Two of these rings, face to face, make a joint between sections of a flooded underwater vehicle, which the crew parts with hand tools. The second ring is identical, turned 180° about the vertical. Measure from the joint face and the hull's axis. A V-band clamp reaches 13 mm back on each side, inside the 533 mm hull diameter but for its two bolt lugs, which stand 18.5 mm out at the sides; its flank runs from 525 mm across at 4 mm back to 515 mm at 5.5 mm. The fairing, 523 mm inside and 5 mm thick, begins 17 mm back and must be held all round. M8 screws run lengthwise at (y, z) = (±70, 194) for lifting beams, (±238, −32) for side rails and (0, −228) for a zinc anode. A crane's snatch puts 3.2 kN upward on each of the two upper screws. Cables pass through the middle. Sea water; 16 a year.

Sea water and a 3.2 kN pull suggest anodised 6061. At 16 a year I mill the ring from 50 mm plate, from both sides, since it is 47 mm deep. Neither side gives a cutter access to the groove behind the lip, so the outside is turned, and the radial holes are drilled on an indexing table. The lip carries the clamp's flank, and a shoulder behind the groove takes the fairing's edge. A 30 mm skirt, 7 mm thick, lies under the fairing and takes 25 radial M5 screws, closest at crown, sides and keel, where bending pulls most. Three of them on each upper flank, at 9, 28 and 47° above the side, are there to hold the fairing all round: without them about 325 mm of its edge, from 4° below the side to 66° above it, would have no screw. The widest gap is now 31°, or 144 mm, low on each flank. I ask the fairing's designer for countersunk M5 holes to match, 15 mm from its edge.

The web is 22 mm thick and open to 488 mm, with five lugs 26 mm wide reaching in to the M8 holes. On an upper lug the sideways part of the load is 1.1 kN on 38 mm, which gives 17 MPa. Counterbores 9 mm deep sink the screw heads below the joint face.

Each ring holds one 6 mm dowel and has a 6.5 mm hole for its mate's, so one part serves both sides.

The part in build123d (millimetres):

```python
"""Section ring."""

import math
from functools import cache
from build123d import *

HULL_R = 266.5
WALL = 5
NOSE_ARCS = [(50, 37), (175, 20.5), (1090, 21)]  # radius and turn of each arc; a last one runs out into the cylinder
TAIL_START = 2010
TAIL_ARC = 2320
FORE_JOINT = 925
JOINT_GAP, SKIRT = 17, 30  # from a joint to its fairing, and the ring's length under the fairing
RING_SHOULDER = JOINT_GAP - 0.1  # leaves room for the fairing's trimmed edge
LIP_R, LIP_T, LIP_TAPER, GROOVE_R, GROOVE_END = 262.5, 4, 2, 256, 14  # past the groove, a shoulder takes the thrust of the fairing's edge
RING_BORE_R, RING_WEB, SKIRT_BORE_R = 244, 22, 254.5
RING_LUG, LUG_ROOT, LUG_SINK = 26, 8.5, (14, 9)  # width and root radius of the lugs inside a ring, and their counterbores
CROWN_LUG, RIM_LUG, KEEL_LUG = (70, 194), (238, -32), (0, -228)  # for the lifting beams, the side rails and an anode
DOWEL_R, DOWEL_HOLES = 250, (6, 6.5)  # each ring holds one dowel and takes its mate's
RING_SCREW_ANGLES = (*range(66, 115, 8), *(way for dip in (-47, -28, -9, 4, 10, 16, 45, 76, 85) for way in (180 + dip, 360 - dip)))  # close at crown, rim and keel, which carry the bending; a dip below zero lies above the side
CLEARANCE = {3: 3.4, 4: 4.5, 5: 5.5, 6: 6.6, 8: 9, 10: 11}
UP = (0, 0, 1)
FORE = (-1, 0, 0)
SIDES = (-1, 1)


def sin(degrees):
    return math.sin(math.radians(degrees))


def cos(degrees):
    return math.cos(math.radians(degrees))


def seat(at, way=UP, along=None):
    """A place on a face; its z points out of the face."""
    return Plane(origin=at, z_dir=way, x_dir=along).location


def moved(frame, seats):
    return [frame * s for s in seats]


def profile(*points, plane=Plane.XZ):
    """A closed outline; a third number chamfers that corner."""
    corners = []
    for k, point in enumerate(points):
        here = Vector(*point[:2])
        ends = [Vector(*points[(k + step) % len(points)][:2]) for step in (-1, 1)]
        corners += [here + (end - here).normalized() * point[2] for end in ends] if len(point) > 2 else [here]
    face = Face(Wire.make_polygon(corners))
    return plane * (face if face.normal_at().Z > 0 else -face)


def cut_round(seats, *points):
    with Locations(*seats):
        add(Solid.revolve(profile(*points), 360, Axis.Z), mode=Mode.SUBTRACT)


def bore(seats, d, depth, start=-1):
    """A plain hole between two depths under each seat."""
    cut_round(seats, (0, -start), (d / 2, -start), (d / 2, -depth), (0, -depth))


def clear(seats, size, depth):
    bore(seats, CLEARANCE[size], depth + 1)


@cache
def hull_arcs():
    """Centre, radius, and first and last slope of each arc of the hull's outline."""
    arcs, x, r, slope = [], 0, 0, 90
    for radius, turn in [*NOSE_ARCS, (None, None)]:
        if radius is None:
            radius, turn = (HULL_R - r) / (1 - cos(slope)), slope
        cx, cr = x + radius * sin(slope), r - radius * cos(slope)
        arcs.append((cx, cr, radius, slope, slope - turn))
        slope -= turn
        x, r = cx - radius * sin(slope), cr + radius * cos(slope)
    return [*arcs, (TAIL_START, HULL_R - TAIL_ARC, TAIL_ARC, 0, -22)]


def hull_at(x):
    """Radius and slope of the outside at a station."""
    for cx, cr, radius, first, last in hull_arcs():
        if cx - radius * sin(first) <= x <= cx - radius * sin(last):
            slope = math.degrees(math.asin((cx - x) / radius))
            return cr + radius * cos(slope), slope
    return HULL_R, 0


def skin_seat(x, angle):
    """A seat on the outside of the hull; the angle runs from +y over the top."""
    r, slope = hull_at(x)
    return seat((x, r * cos(angle), r * sin(angle)), (-sin(slope), cos(slope) * cos(angle), cos(slope) * sin(angle)), (cos(slope), sin(slope) * cos(angle), sin(slope) * sin(angle)))


def ring_screws(joint, side):
    return [skin_seat(joint + side * (JOINT_GAP + SKIRT / 2), a) for a in RING_SCREW_ANGLES]


DOWELS = [seat((0, side * DOWEL_R, 0), FORE) for side in SIDES]
CROWN_SCREWS, RIM_SCREWS = ([seat((LUG_SINK[1], side * y, z), FORE) for side in SIDES] for y, z in (CROWN_LUG, RIM_LUG))
KEEL_SCREW = seat((LUG_SINK[1], *KEEL_LUG), FORE)
RING_SECTION = [(0, 0), (0, LIP_R), (LIP_T, LIP_R), (LIP_T + LIP_TAPER, GROOVE_R), (GROOVE_END, GROOVE_R), (GROOVE_END, HULL_R), (RING_SHOULDER, HULL_R), (RING_SHOULDER, HULL_R - WALL),
                (JOINT_GAP + SKIRT, HULL_R - WALL), (JOINT_GAP + SKIRT, SKIRT_BORE_R), (RING_WEB, SKIRT_BORE_R), (RING_WEB, 0)]


@cache
def make_section_ring():
    screws = [*CROWN_SCREWS, *RIM_SCREWS, KEEL_SCREW]
    with BuildPart() as ring:
        revolve(profile(*RING_SECTION, plane=Plane.XY), Axis.X)
        with BuildSketch(Plane.YZ) as window:
            Circle(RING_BORE_R)
            for _, y, z in (s.position for s in screws):
                with PolarLocations(math.hypot(y, z) + RING_LUG, 1, math.degrees(math.atan2(z, y))):
                    SlotCenterToCenter(2 * RING_LUG, RING_LUG, mode=Mode.SUBTRACT)
            offset(amount=-LUG_ROOT)
            offset(amount=LUG_ROOT)  # rounds the lugs' roots
        extrude(amount=RING_WEB, mode=Mode.SUBTRACT)
        clear(screws, 8, RING_WEB)
        bore(screws, LUG_SINK[0], 0, start=-LUG_SINK[1])
        bore(moved(Pos(-FORE_JOINT, 0, 0), ring_screws(FORE_JOINT, 1)), 5, WALL + 10)
        for place, d in zip(DOWELS, DOWEL_HOLES):
            bore([place], d, 10.5)
    return ring.part


result = make_section_ring()
```
